Each stage has one coil spring, and the same small piece should serve at both of its ends. That makes 400 a year.

The spring is 6 mm outside, of 1.2 mm wire, with ground ends. It works between 8.4 and 9.2 mm long at 60 to 104 N, in a slot 6.6 mm wide. All parts share one axis.

One end rests in a steel arm, in a round seat 5.45 mm across and 1.2 deep; the spring itself must not touch the arm. At the other end a hardened steel nose, 3.65 mm across with a flat tip, presses on the piece and turns under load when somebody adjusts the stage. The nose must stay centred.

One of the two pieces goes in last, through an M6 × 0.5 threaded hole with a 5.5 mm core. With the spring at its middle length of 8.8 mm, the nose's tip stands 0.9 mm from it, and the piece has to fill just that; around the nose there is 1 mm more, up to a clip. Grease is allowed at the nose.

Two different seats and one part number: the back has to fit a round seat and also hold a turning nose.

The flange is 5.3 mm across. That passes the 5.5 mm thread core, fits the 5.45 seat, and still covers most of the spring's wire. It is 1.3 mm thick in a seat 1.2 deep, so the spring bears 0.1 mm clear of the arm.

A cup in the back, 3.8 mm across and 0.4 deep, centres the 3.65 nose and leaves the 0.9 mm between nose and spring. In the arm's seat the cup does nothing, and the ring around it carries the load.

The pin is 3.4 mm for the spring's 3.6 mm inside and 2.5 mm long. With the spring at 8.4 mm, two pins still leave 3.4 mm between them.

Phosphor bronze runs well against the hardened nose. It is turned from bar: pin and flange first, then the cup.

CAD program (CadQuery, mm):

```python
"""Spring plunger. The spring bears on z = 0; the back sits in the carriage's arm, or takes the adjuster's nose in its cup"""

import cadquery as cq

EDGE = 0.3
LEAD_IN = 0.2
PLUNGER_D, PLUNGER_T, PLUNGER_PIN, PLUNGER_PIN_L = 5.3, 1.3, 3.4, 2.5  # one in each end of the spring
PLUNGER_CUP = 3.8
PLUNGER_CUP_DEEP = 0.4

result = (
    cq.Workplane("XY")
    .circle(PLUNGER_D / 2)
    .extrude(-PLUNGER_T)
    .faces("<Z")
    .chamfer(LEAD_IN)
    .union(cq.Workplane("XY").circle(PLUNGER_PIN / 2).extrude(PLUNGER_PIN_L).faces(">Z").chamfer(EDGE))
    .cut(cq.Workplane("XY", origin=(0, 0, -PLUNGER_T)).circle(PLUNGER_CUP / 2).extrude(PLUNGER_CUP_DEEP))
)
```
